The lid closes a battery cell's aluminium case and carries both terminals, a vent and the filling hole. Datum: centre of its top face, x along the length.
- Case wall: outside 173.4 × 71.5 mm, corners 4 mm; inside 171.8 × 69.9 mm; laser welded from the side.
- Poles at x = ±61.5 mm, in plastic sleeves Ø19. Plastic collars, 25.6 mm across, are moulded onto the top. Each pole brings 700 N up or down, and 6 N·m without play.
- Centre: burst disc 31.4 × 19.4 × 0.4 mm, long across the lid, welded in flush below. Its 24.8 × 12.8 mm panel swings up. A film of the disc's outline lies 0.4 mm above datum.
- At x = −21 mm: rubber plug for a Ø3 hole 3 mm long. Above it a welded pin, Ø8 below, 1.4 mm high, widening 15° a side, ends flush. Below the lid, Ø10 is free.
- 10 million a year.

Pole load sets the thickness. A plate estimate for 700 N gives 123 to 158 MPa at the pole holes of a 3 mm lid. The yield of aluminium 3003-H14 is about 145 MPa, so the holes' edges may yield, by the upper figure 9% over. At 2 mm it would be 2.25 times as much. A load test at 700 N must confirm the 3 mm before the tools are made. If the lid stays bent, it must be 3.2 mm thick, which brings the estimate below 140 MPa. The metal under the pin's seat must then stand out 1.2 mm instead of 1.4 mm, so that the plug's hole stays 3 mm long.

The lid is pierced, blanked and coined. A step 0.9 mm deep enters the case with 0.02 mm a side and backs the seam. Round each pole hole, eight pits Ø2.6 × 0.8 mm on a Ø20 circle, open to the hole, fill with collar plastic, so 6 N·m becomes 75 N a key.

The disc's seat leaves a 2.5 mm land round a 26.4 × 14.4 mm opening, which clears the panel. A rim lifts the film by 0.4 mm.

The pin's tapered seat is sunk 1.4 mm, and the displaced metal stands out below. The plug's hole therefore keeps its 3 mm length.

The part in OpenSCAD (millimetres):

```openscad
// Lid. Origin: centre of the plate's underside, z up; the brief's datum, the top face, is at z = LID_T.

$fn = 96;

WIDTH = 173.7;
DEPTH = 71.7;
POLE_PITCH = 123;
POLE_X = POLE_PITCH / 2;
FILM = 0.1;
CAN_W = WIDTH - 3 * FILM;
CAN_D = DEPTH - 2 * FILM;
CAN_R = 4;
WALL = 0.8;
LID_T = 3;  // for 700 N on a pole
SEAM_GAP = 0.02;  // a side, at the laser seams
STEP_H = 0.9;  // coined step that enters the can's mouth and backs the seam
STEP_LEAD = 0.3;
VENT_L = 31.4;
VENT_W = 19.4;
VENT_RISE = 0.4;
VENT_LAND = 2.5;
DISC_T = 0.4;
FILL_X = -21;
FILL_D = 3;
PIN_D = 8;
PIN_T = 1.4;
PIN_TAPER = 15;
SLEEVE_D = 19;
KEYS = 8;
KEY_D = 2.6;
KEY_CIRCLE = 20;
LID_KEY_H = 0.8;
eps = 0.01;

module vent_oval(inset = 0) {
    hull()
        for (side = [-1, 1])
            translate([0, side * (VENT_L - VENT_W) / 2])
                circle(d = VENT_W - 2 * inset);
}

module can_outline(inset = 0) {
    offset(r = CAN_R - inset)
        square([CAN_W - 2 * CAN_R, CAN_D - 2 * CAN_R], center = true);
}

module keys(height) {
    for (i = [0 : KEYS - 1])
        rotate([0, 0, (i + 0.5) * 360 / KEYS])
            translate([KEY_CIRCLE / 2, 0, 0])
                cylinder(h = height, d = KEY_D);
}

module step() {
    hull() {
        linear_extrude(STEP_H)
            can_outline(WALL + SEAM_GAP + STEP_LEAD);
        translate([0, 0, STEP_LEAD])
            linear_extrude(STEP_H - STEP_LEAD)
                can_outline(WALL + SEAM_GAP);
    }
}

module vent_rim() {
    hull()
        for (side = [-1, 1])
            translate([0, side * (VENT_L - VENT_W) / 2, 0])
                cylinder(h = VENT_RISE, r1 = VENT_W / 2 + VENT_RISE, r2 = VENT_W / 2);
}

// sunk seat of the sealing pin, widening upwards
module pin_seat() {
    h = PIN_T + eps;
    r = PIN_D / 2 + SEAM_GAP;
    translate([FILL_X, 0, -PIN_T])
        cylinder(h = h, r1 = r, r2 = r + h * tan(PIN_TAPER));
}

difference() {
    union() {
        step();
        translate([0, 0, STEP_H])
            linear_extrude(LID_T - STEP_H)
                can_outline();
        translate([0, 0, LID_T])
            vent_rim();
        pin_seat();
    }

    // square seat of the burst disc
    translate([0, 0, -eps])
        linear_extrude(DISC_T + eps)
            vent_oval();
    translate([0, 0, -eps])
        linear_extrude(LID_T + VENT_RISE + 2 * eps)
            vent_oval(VENT_LAND);

    translate([0, 0, LID_T])
        pin_seat();
    translate([FILL_X, 0, -PIN_T - eps])
        cylinder(h = PIN_T + LID_T + 2 * eps, d = FILL_D);

    for (x = [-POLE_X, POLE_X])
        translate([x, 0, 0]) {
            translate([0, 0, -eps])
                cylinder(h = LID_T + 2 * eps, d = SLEEVE_D);
            translate([0, 0, LID_T - LID_KEY_H])
                keys(LID_KEY_H + eps);
        }
}
```
